This part is the seat for the removable rear door of an outdoor mower's electrics box. Heights are from the ground, widths from the middle.

The box is 594 mm wide inside its side plates. Its floor is 2 mm thick with the upper face at 302, and the underside of its sloping roof meets your part at 483. The door carries a foam gasket 16 mm wide, centred on its screw lines: eight M6 screws at ±94 and ±283, at heights 289 and 463. They are undone from outside, with no access behind the upper four.

Through the opening must pass a battery pack 368 wide and 107 high, standing on the floor, and an electronics tray 452 wide and 143 high. The gasket has to keep out rain and dust after many openings by hirers. We build 500 machines a year.

A gasket needs one flat face all round, so this is a single plate of 2 mm DC01, cut by laser and left unbent. It measures 594 × 207 mm and is welded to roof, floor and side plates.

The opening is 540 × 150 mm. Its height comes from the 143 mm tray, which passes with 7 mm to spare. Its lower edge is at 302, level with the floor, so the batteries slide out without a step. That puts the lower screws below the floor, and the plate therefore hangs down to 276.

Around the opening the gasket keeps at least 3 mm of flat metal on its inner side and 5 mm on its outer side. The eight 8.7 mm holes take self-clinching M6 nuts, because 2 mm of sheet holds too little thread and nobody can reach a loose nut behind the upper four. The opening's corners have a 4 mm radius.

The part in build123d (millimetres):

```python
"""Panel frame. Seam-welded to the roof, the floor and the side plates, it gives the panel's gasket one flat seat."""

from math import cos, radians, tan
from build123d import *

MEDIUM = 3
BOX_SHEET = 2
HALF = 300
INNER = HALF - MEDIUM
SLOPE = 40
BOX_TOP = 553
BOX_CORNER = -350
BOX_FLOOR = 300
BOX_BACK = -430
FRAME_BOTTOM, HATCH_HALF, HATCH_TOP = 276, 270, 452
PANEL_SCREW_YS = (-283, -94, 94, 283)
PANEL_SCREW_ZS = (289, 463)
CLINCH_HOLE = 8.7
FLOOR_TOP = BOX_FLOOR + BOX_SHEET
PANEL_SCREWS = [(y, z) for z in PANEL_SCREW_ZS for y in PANEL_SCREW_YS]

top = BOX_TOP - (BOX_CORNER - BOX_BACK) * tan(radians(SLOPE)) - BOX_SHEET / cos(radians(SLOPE))
with BuildPart() as frame:
    with BuildSketch():
        with Locations((0, (top + FRAME_BOTTOM) / 2)):
            Rectangle(2 * INNER, top - FRAME_BOTTOM)
        with Locations((0, (HATCH_TOP + FLOOR_TOP) / 2)):
            RectangleRounded(2 * HATCH_HALF, HATCH_TOP - FLOOR_TOP, 4, mode=Mode.SUBTRACT)
        with Locations(*PANEL_SCREWS):
            Circle(CLINCH_HOLE / 2, mode=Mode.SUBTRACT)
    extrude(amount=BOX_SHEET)

result = frame.part
```
